A servo in a drone's wing moves the elevon by a pushrod, and this part turns the rod's pull into rotation. The elevon swings ±25° on a 3 mm carbon rod. At this station it is hollow, 17 mm thick inside at the hinge, round in front of it and tapering to nothing 85 mm behind. The servo's arm is 24 mm long and must be matched, so that both turn through equal angles. The rod's ball end is fixed by an M2 screw, straight above the hinge in neutral. At stall the servo gives 0.76 N m. A fixed hinge bracket stands 0.3 mm outboard of the part, which also has to keep the elevon from sliding outward along its hinge; a second rib, on the bracket's other side, keeps it from sliding inward. There are two elevons on each aircraft, left and right, so 200 parts a year.

At stall the rod pulls with 0.76 / 0.024 = 32 N. A lever merely screwed on the thin elevon would work loose, so I make lever and rib one flat piece: the lower part fills the elevon's section and is glued to both skins, and the lever rises from it through a slot.

It is laser-cut from 2.5 mm 6061-T6. Plywood would hold neither the M2 thread nor the bearing against the bracket. The rib part reaches about 72 mm behind the hinge and spreads the torque along the skins.

Where the lever leaves the skin it is about 10 mm wide, and bears 32 x 15.6 = 500 N mm over 43 mm³, or 12 MPa. From there it tapers to a round end of 3.2 mm radius. The hinge hole is drilled to 3.1 mm, and the ball's hole, 24 mm above it, is tapped M2. A flat plate has no hand, so one part serves both wings.

The part in FreeCAD (millimetres):

```python
"""Elevon horn. The first rib of the elevon, with the lever on its back."""

import math
import FreeCAD as App
import Part
from FreeCAD import Vector

GLUE = 0.08
SWEEP = 21
ROOT_CHORD, TIP_CHORD, TIP = 440, 200, 1401
THICKNESS, CAMBER = 0.096, 0.015  # section
HINGE_AT = 0.75
HINGES = (575, 955, 1335)
BRACKET_T = 2
HORN_T = 2.5
HINGE_PLAY = 0.3
HINGE_HOLE = 3.1
HORN = 24


def tan(degrees):
    return math.tan(math.radians(degrees))


def at(place, x=0, y=0, z=0):
    return place.multVec(Vector(x, y, z))


def leading(x):
    return x * tan(SWEEP)


def chord(x):
    return ROOT_CHORD + (TIP_CHORD - ROOT_CHORD) * x / TIP


def along(x, share):
    return leading(x) + share * chord(x)


def sweep_at(share):
    return math.degrees(math.atan2(along(TIP, share) - along(0, share), TIP))


def aerofoil(u, side):
    """Height over chord: a four-digit thickness on a reflexed camber line, flat-sided behind the hinge."""
    if u > HINGE_AT:
        return aerofoil(HINGE_AT, side) * (1 - u) / (1 - HINGE_AT)
    half = 5 * THICKNESS * (0.2969 * math.sqrt(u) - 0.126 * u - 0.3516 * u**2 + 0.2843 * u**3 - 0.1036 * u**4)
    return CAMBER * 6.75 * u / HINGE_AT * (1 - u / HINGE_AT) ** 2 + side * half


def wing_inside(x, y, side):
    return chord(x) * aerofoil((y - leading(x)) / chord(x), side)


def on_hinge(x):
    """x runs out along the elevon's hinge."""
    return App.Placement(Vector(x, along(x, HINGE_AT), 0), App.Rotation(Vector(0, 0, 1), HINGE_SWEEP))


HINGE_SWEEP = sweep_at(HINGE_AT)
HORN_X = -BRACKET_T / 2 - HINGE_PLAY - HORN_T / 2
HORN_FOOT = on_hinge(HINGES[0]) * App.Placement(Vector(HORN_X, 0, 0), App.Rotation())


def profile(points, middle):
    """A face on the horn's low side: straight lines through the points, closed by an arc over the middle."""
    points = [Vector(-HORN_T / 2, y, z) for y, z in points]
    edges = [Part.makeLine(a, b) for a, b in zip(points, points[1:])]
    edges.append(Part.Arc(points[-1], Vector(-HORN_T / 2, *middle), points[0]).toShape())
    return Part.Face(Part.Wire(edges))


def elevon_outline(place, thickness):
    """The room inside the elevon on the yz plane of a place on its hinge."""

    def high(y):
        points = [at(place, i * thickness / 2, y) for i in (1, -1)]
        return min(wing_inside(p.x, p.y, 1) for p in points) - GLUE

    back = 0.21 * chord(place.Base.x)
    return profile(
        [(2, high(2)), (back, high(back)), (back, -high(back)), (2, -high(2))],
        (0.9 - high(2), 0),
    )


through = Vector(HORN_T, 0, 0)
rib = elevon_outline(HORN_FOOT, HORN_T).extrude(through)
lever = profile([(-3.2, HORN), (-3.2, 0), (7, 0), (7, 9), (3.2, HORN)], (0, HORN + 3.2)).extrude(through)
horn = rib.fuse(lever).removeSplitter()

for radius, z in ((HINGE_HOLE / 2, 0), (1, HORN)):
    horn = horn.cut(Part.makeCylinder(radius, HORN_T + 2, Vector(-HORN_T / 2 - 1, 0, z), Vector(1, 0, 0)))

result = horn
Part.show(result)
```
